In a robot's wrist, a belt pulley drives a small mitre gear through this shaft, at up to 5,000 rpm and 1.35 N m. Distances run outward from the point where the two gears' axes cross.

- Mitre gear: 12 to 22 mm, bore Ø8 with a flat 3.5 mm off the axis from 13 to 20 mm, and round behind it. It must come off by hand, as a shim of about 0.5 mm behind it sets the mesh.
- Two bearings, 15 × 28 × 7, at 28 and 59.5 mm, with a spacer, on which a shaft seal runs, and a shim between their inner rings. The first is pressed on the shaft. The second is pressed in its housing beforehand, and the shaft is pushed through it.
- Pulley: bears on the second bearing at 66.5 mm; bore Ø12 with a 4 mm key; an end washer seats in it at 75 mm.

Nothing may work loose when the drive reverses. Greased inside, dry at the pulley. One per robot, 1,200 robots a year.

But for two undercuts, every diameter steps down from one collar, so all parts go on from the two ends. The shaft is 62 mm long, turned from C45, with ground seats. Stress is no issue: 1.35 N m on the Ø7.6 of the undercut by the gear gives about 16 MPa, and the flat and thread leave it low.

The Ø18 collar, from 22.5 to 28 mm, has the gear's shim on one side and the first bearing on the other. That bearing's seat is 0.005 mm over 15 mm. From there on the shaft is ground 0.008 to 0.016 mm under, and drawn at 0.012, so that it slides through every second bearing. A normal bore may be 0.008 mm under: a shaft only 0.005 mm under could be 0.003 mm tight in it, and the balls would take the push. The second bearing is up to 0.016 mm loose on the shaft, and the end screw's clamp keeps its ring from creeping.

The Ø12 end has a keyway and an M4 thread. Its shoulder lies at 66 mm and its end at 74.5, each 0.5 mm short. The end screw therefore clamps pulley, bearings, spacer and shim in one stack against the collar.

The gear's end is Ø8 with a milled flat and an M3 thread. It is also 0.5 mm short of the gear's face, so its screw draws the gear against the shim.

Turning and grinding leave a radius in a corner, which would hold the shim off the collar. The Ø8 and the first bearing's seat therefore each have an undercut at the collar, 2 mm wide and 0.2 mm deep, with a corner radius of 0.2 mm at most. The shim lies wholly over its undercut and can drop 0.2 mm off centre, so the collar's face is also cut back 0.2 mm there, out to Ø9, and the radius lies behind it. The gear still sits on the Ø8 from 12.5 to 20.5 mm, and the first bearing on 5 mm of its seat.

The model, in CadQuery:

```python
"""Pinion shaft."""

import cadquery as cq

TIGHT = 0.01  # on diameters: half of it is the first bearing's interference, and the clearance of the gear; all of it comes off the pulley's seat
LOOSE = 0.012  # off 15 mm, where the shaft slides through the second bearing: the middle of 0.008 to 0.016
UNDERCUT = (2, 0.2)  # width and depth, at both faces of the collar; corner radius 0.2 at most
EDGE = 0.3  # chamfer of turned edges
KEYS = {12: (4, 2.5)}  # DIN 6885, by shaft: width and height, depth in the shaft
PITCH = {3: 0.5, 4: 0.7}

PULLEY_Y = 66.5
SHAFT_END_Y = PULLEY_Y + 8
RING_Y = 28
MITRE_BACK = 22
SHIMS = {"Mitre": (8, 14, 0.5)}
COLLAR = MITRE_BACK + SHIMS["Mitre"][2]
PINION_RING = (15, 28, 7)
MITRE_FACE = 12
SHAFT_START = MITRE_FACE + 0.5
MITRE_SEAT = 8 - TIGHT / 2
MITRE_NECK = 8 - 2 * UNDERCUT[1]
RING_NECK = 15 - 2 * UNDERCUT[1]
RING_SEAT = 15 + TIGHT / 2
RING_END = RING_Y + PINION_RING[2]
SLIDING = 15 - LOOSE
SHOULDER = PULLEY_Y - 0.5
PULLEY_SEAT = 12 - TIGHT
PINION_SHAFT = [  # (diameter, level), with each free edge chamfered
    (0, SHAFT_START),
    (MITRE_SEAT - 2 * EDGE, SHAFT_START),
    (MITRE_SEAT, SHAFT_START + EDGE),
    (MITRE_SEAT, COLLAR - UNDERCUT[0]),
    (MITRE_NECK, COLLAR - UNDERCUT[0]),
    (MITRE_NECK, COLLAR),
    (18 - 2 * EDGE, COLLAR),
    (18, COLLAR + EDGE),
    (18, RING_Y - EDGE),
    (18 - 2 * EDGE, RING_Y),
    (RING_NECK, RING_Y),
    (RING_NECK, RING_Y + UNDERCUT[0]),
    (RING_SEAT, RING_Y + UNDERCUT[0]),
    (RING_SEAT, RING_END),
    (SLIDING, RING_END),
    (SLIDING, SHOULDER - EDGE),
    (SLIDING - 2 * EDGE, SHOULDER),
    (PULLEY_SEAT, SHOULDER),
    (PULLEY_SEAT, SHAFT_END_Y - EDGE),
    (PULLEY_SEAT - 2 * EDGE, SHAFT_END_Y),
    (0, SHAFT_END_Y),
]
MITRE_FLAT = (3.5, MITRE_FACE, MITRE_BACK - 1)  # from the axis, from, to
PULLEY_KEY = (12, SHAFT_END_Y - 8, SHAFT_END_Y)


def spun(profile):
    """Revolves a profile of (diameter, level) about the shaft's axis."""
    points = [(d / 2, level) for d, level in profile]
    return cq.Workplane("XZ").polyline(points).close().revolve(360, (0, 0, 0), (0, 1, 0))


def tapped(top, way, depth, d):
    """A tapped hole with its drill point; way is 1 where it goes up from top, -1 where it goes down."""
    drill, deep = d - PITCH[d], depth + 3 * PITCH[d]
    profile = [(0, 0), (d, 0), (d, depth), (drill, depth), (drill, deep), (0, deep + 0.18 * drill)]
    return spun([(across, top + way * down) for across, down in profile])


shaft = spun(PINION_SHAFT)

# the mitre gear slides onto a flat, and a screw draws it against its shim
off, start, end = MITRE_FLAT
shaft = shaft.cut(
    cq.Workplane("XY", origin=(off, 0, start)).box(5, 20, end - start, centered=(False, True, False))
)

# pulley's keyseat, run out over the end of the shaft
width, key_depth = KEYS[PULLEY_KEY[0]]
length = PULLEY_KEY[2] + 3 - PULLEY_KEY[1]
shaft = shaft.cut(
    cq.Workplane("YZ", origin=(PULLEY_KEY[0] / 2 - key_depth, 0, PULLEY_KEY[1] + length / 2))
    .slot2D(length, width, 90)
    .extrude(key_depth + 1)
)

shaft = shaft.cut(tapped(SHAFT_END_Y, -1, 10, 4))
shaft = shaft.cut(tapped(SHAFT_START, 1, 7, 3))

# keeps the corner's radius behind the face that the shim bears on
shaft = shaft.cut(
    cq.Workplane("XY", origin=(0, 0, COLLAR)).circle(9 / 2).circle(MITRE_NECK / 2).extrude(UNDERCUT[1])
)

result = shaft
```
